- Closes one side of a robot's forked wrist. Each robot has two such openings with the same seat: 600 covers a year.
- Datum: the wrist's bending axis, in the plane of the gasket's outer face; x toward the elbow, z outward.
- Seat: radius 55 round the axis, then 95 mm wide. At x = 134 it kinks and falls inward by 15°, for another 70 mm. A gasket lies on it.
- M3 threads in the flat part: (−49.5, 0) and (89, ±41). In the sloping part: 59 mm from the kink, at ±41.
- Behind one opening a belt drive ends 1 mm below the datum plane. Its small pulley, 30 mm across at x = 148, reaches past the kink to x = 163, or 165 with the motor slid out to tension the belt.
- Behind the other, motor leads arch up to 11 mm above it, near x = 38.
- Dust, chips and knocks against fixtures.

One shape can serve both sides, since the seat is symmetrical about its long axis. It must then suit the worse side, where leads rise 11 mm. The middle bulges to 16 mm, and under a 4 mm wall that leaves 12 mm inside.

Past the kink the belt side is the worse one, as the pulley stands 7 mm above the sloping seat. A hollow whose roof fell from 1 mm past the kink would clear it by 1.4 mm, but by only 0.6 mm with the motor slid out, and a sand casting can be 1 mm out. So the roof stays level until 7 mm past the kink, and clears the pulley by 2.4 mm, or by 1.5 mm with the motor slid out. The outside follows it, and runs out into the rim.

Round the bulge runs a rim 6 mm thick, which follows the seat and its kink. The screw heads are sunk 3 mm into it, so nothing catches on fixtures, and 3 mm of metal stays under them. Sides that slope by 20° and a 5 mm round along the flat top let the cover slide off what it touches. Left sharp, the upper edge of the rim and the edges of the sloping roof could catch or cut a hand. The rim's edge is rounded by 1 mm. Along the sloping roof runs another 5 mm round, which meets the sides at a blunt edge of 130° or more.

A sand casting in A356 gives bulge, rim and kink in one piece, with the hollow on a core. With a chamfer of 2.5 mm on the core's upper edge, the bulge's sides would thin to 2.7 mm near the top of the hollow, and sand-cast aluminium needs at least 3 mm to fill. The chamfer is 5 mm, which leaves 3.5 mm there; at the far corners of the sloping roof the wall is 3.3 mm. Only the joint face and the screw holes are machined. The sloping holes stand square to their own part of the seat, so they are drilled on an angle plate.

The model, in build123d:

```python
"""Wrist cover."""

import math
from functools import cache
from typing import NamedTuple
from build123d import *

DRAFT = 1  # degrees, on all faces that leave green sand
STOCK = 3  # machining allowance of the castings
PITCH = {3: 0.5, 4: 0.7, 5: 0.8, 6: 1, 8: 1.25, 10: 1.5, 12: 1.75}
CORE_DRILL = {3: 2.5, 4: 3.3, 5: 4.2, 6: 5, 8: 6.8, 10: 8.5, 12: 10.2}
CLEARANCE = {3: 3.4, 4: 4.5, 5: 5.5, 6: 6.6, 8: 9, 10: 11}
COUNTERBORE = {3: 6.5, 4: 8, 5: 10, 6: 11, 8: 15, 10: 18}


def top(z, x=0, y=0):
    return Plane((x, y, z), (1, 0, 0), (0, 0, 1))


def near(y, x=0, z=0):
    return Plane((x, y, z), (1, 0, 0), (0, -1, 0))


def polar(r, angle):
    return r * math.cos(math.radians(angle)), r * math.sin(math.radians(angle))


class Holes(NamedTuple):
    """Like holes in one face, whose plane looks out of the metal."""
    face: Plane
    spots: list
    d: float
    depth: float  # of the full diameter, or of the thread
    kind: str = "drilled"  # or tapped, reamed, bottomed (reamed down to its floor)
    sink: tuple = ()  # counterbore: diameter, depth
    pitch: float = 0
    through: bool = False
    mouth: float = 0  # diameter of the countersink

    @property
    def core(self):
        return CORE_DRILL[self.d] if self.pitch == PITCH.get(self.d) else self.d - self.pitch

    @property
    def drilled(self):
        return self.depth + {"drilled": 0, "bottomed": 0, "reamed": 1, "tapped": 3 * self.pitch}[self.kind] * (not self.through)


def clear(face, spots, m, depth, sunk=0):
    return Holes(face, spots, CLEARANCE[m], depth, sink=(COUNTERBORE[m], sunk) if sunk else (), through=True)


CHEEK_R = 55
CHEEK_HALF = 47.5
FORK_END = 202
KINK_X = 134
KINK = 15
WRIST_RIM, WRIST_BULGE, BULGE_END, WRIST_WALL = 6, 16, 200, 4
SLANT = Plane((KINK_X, 0, 0), (polar(1, KINK)[0], 0, -polar(1, KINK)[1]), (polar(1, KINK)[1], 0, polar(1, KINK)[0]))
WRIST_SCREWS, SLANT_SCREWS = [(-49.5, 0), (89, 41), (89, -41)], [(59, 41), (59, -41)]
WRIST_HOLES = [clear(top(WRIST_RIM), WRIST_SCREWS, 3, WRIST_RIM, 3), clear(SLANT.offset(WRIST_RIM), SLANT_SCREWS, 3, WRIST_RIM, 3)]


def drill(*patterns):
    down = dict(align=(Align.CENTER, Align.CENTER, Align.MAX), mode=Mode.SUBTRACT)
    for holes in patterns:
        with Locations([holes.face.offset(0.5).location * Pos(*spot) for spot in holes.spots]):
            Cylinder(holes.d / 2, holes.depth + 0.5 + 0.5 * holes.through, **down)
            if holes.sink:
                Cylinder(holes.sink[0] / 2, holes.sink[1] + 0.5, **down)
            if holes.mouth:
                Cone(0, holes.mouth / 2 + 0.5, holes.mouth / 2 + 0.5, **down)
            if holes.drilled > holes.depth:
                Cylinder((holes.core if holes.pitch else holes.d - 0.2) / 2, holes.drilled + 0.5, **down)


def prism(sketch, face, low, high, mode=Mode.ADD, draft=0):
    """Extrudes a sketch between two heights over a face; with draft it narrows from low to high."""
    rise = (0, 0, abs(high - low))
    bases = [flat if flat.normal_at().Z > 0 else -flat for flat in sketch.faces()]
    solids = [Solid.extrude_taper(flat, rise, draft) if draft else Solid.extrude(flat, rise) for flat in bases]
    add([face.offset(low).location * (solid if high > low else solid.mirror(Plane.XY)) for solid in solids], mode=mode)


def square_edges(part):
    """The edges at which a part's faces meet at over 55 degrees."""
    sides = {}
    for face in part.faces():
        for edge in face.edges():
            sides.setdefault(edge, []).append(face)
    return ShapeList(edge for edge, faces in sides.items() if len(faces) == 2 and Vector.get_angle(*[face.normal_at(edge @ 0.5) for face in faces]) > 55)


def outline(*points):
    """A sketch through corners (x, y), or (x, y, radius) where they are rounded."""
    with BuildSketch() as sketch:
        Polygon(*[p[:2] for p in points], align=None)
        for x, y, *radius in points:
            if radius and radius[0]:
                fillet(sketch.vertices().sort_by_distance((x, y, 0))[0], radius[0])
    return sketch.sketch


def cheek_outline(inset=0, end=FORK_END + 12, round_r=CHEEK_R, half=CHEEK_HALF):
    """A round head on a straight shank: the side of the fork, and its cover."""
    with BuildSketch() as sketch:
        Circle(round_r - inset)
        Rectangle(end, 2 * (half - inset), align=(Align.MIN, Align.CENTER))
        fillet([v for v in sketch.vertices() if 5 < v.X < round_r], 30 + inset)
    return sketch.sketch


def below_seam(lift, kink_r=0):
    """What lies under a wrist cover's kinked seat, raised by lift, with its kink rounded by kink_r: a sketch in x and z."""
    x = KINK_X + lift * math.tan(math.radians(KINK / 2))
    return outline((-80, lift), (x, lift, kink_r), (x + 100, lift - 100 * math.tan(math.radians(KINK))), (x + 100, -60), (-80, -60))


@cache
def wrist_cover_skin():
    tail = WRIST_RIM / polar(1, KINK)[0] - (BULGE_END - KINK_X) * math.tan(math.radians(KINK))
    roof = Plane((KINK_X + 8, 0, WRIST_BULGE), (0, 1, 0), (BULGE_END - KINK_X - 9, 0, tail - WRIST_BULGE))  # looks down the sloping roof, which runs out into the rim
    with BuildPart() as rim:
        prism(cheek_outline(0, FORK_END - 1.5), Plane.XY, -24, WRIST_RIM + 1, draft=DRAFT)
        fillet([e for e in rim.edges() if e.center().X > FORK_END - 5 and abs(e.center().Y) > 40], 3)
        prism(below_seam(WRIST_RIM, 20), near(0), -70, 70, Mode.INTERSECT)
        fillet(square_edges(rim.part).filter_by(lambda e: e.center().Z > -20), 1)  # the upper edge, which a hand meets
    with BuildPart() as bulge:
        prism(cheek_outline(0, BULGE_END + 20, 45.5, 37), Plane.XY, -24, WRIST_RIM - 0.2, draft=DRAFT)  # the steeper sides begin just under the rim's face
        prism(cheek_outline(0.53, BULGE_END + 19.47, 45.5, 37), Plane.XY, WRIST_RIM - 0.2, WRIST_BULGE, draft=20)
        fillet(bulge.faces().sort_by(Axis.Z)[-1].edges(), 5)
        prism(outline((-80, 30), (-80, -30), (BULGE_END - 1, -30), (BULGE_END - 1, 30)), near(0), -70, 70, Mode.INTERSECT)
        # What lies over the sloping roof, and outside the rounds along its edges
        prism(outline((60, -6), (60, 50), (-60, 50), (-60, -6), (-37, -6), (-37, 0, 5), (37, 0, 5), (37, -6)), roof, -30, 100, Mode.SUBTRACT)
    with BuildPart() as cover:
        add([rim.part, bulge.part])
        prism(below_seam(1 - STOCK), near(0), -70, 70, Mode.SUBTRACT)
    return cover.part


@cache
def wrist_cover_room():
    with BuildPart() as room:
        prism(cheek_outline(WRIST_WALL, BULGE_END - 14, 45.5, 37), Plane.XY, -30, WRIST_BULGE - WRIST_WALL, draft=DRAFT)
        chamfer(room.faces().sort_by(Axis.Z)[-1].edges(), 5)  # keeps the wall over 3 mm where the bulge's sides lean in
        prism(outline((KINK_X + 7, WRIST_BULGE - WRIST_WALL), (BULGE_END, -15.5), (BULGE_END, 30), (KINK_X + 7, 30)), near(0), -70, 70, Mode.SUBTRACT)  # clears the small pulley
    return room.part


with BuildPart() as cover:
    add(wrist_cover_skin())
    add(wrist_cover_room(), mode=Mode.SUBTRACT)
    prism(below_seam(0), near(0), -70, 70, Mode.SUBTRACT)
    drill(*WRIST_HOLES)

result = cover.part
```
